Steering rods on a small outdoor robot end in M6 rod ends, each bolted flat against an aluminium arm. Something must hold the ball off the arm. The ball is 9 mm wide with end faces just under 9 mm across. The rod end's shank is 10 mm thick, starts 7.7 mm from the ball's centre and runs out over an edge of the arm that reaches up to 11 mm from the bolt. The rod tilts 5 degrees either way as the wheels rise and fall. The M6 bolt is tightened to about 5 kN, and the rod pulls with up to 360 N. Expect rain and mud. 40 a year.

Without a spacer the arm's face lies 4.5 mm from the ball's centre, but the shank alone needs 5 mm, so the two would clash. A 3 mm ring moves the face to 7.5 mm. With 5 degrees of tilt the shank drops another 1 mm at the arm's edge, which leaves over 1 mm. A longer ring would only add to the bending of the bolt, now up to 360 N x 7.5 mm = 2.7 N m.

The outside is 8.8 mm, just inside the ball's end face, so the ring supports nearly all of that face and never touches the housing. The bore is 6.1 mm for the bolt.

That leaves 31.6 mm2 of section, and 5 kN makes 158 MPa. Stainless 303 bar stands that, doesn't rust, and turns and parts off in one chucking.

The model, in CadQuery:

```python
"""Ball spacer."""

import cadquery as cq

BALL_SPACER = 3

bore = 6.1
outside = 8.8
length = BALL_SPACER

result = cq.Workplane("XY").circle(outside / 2).circle(bore / 2).extrude(length)
```
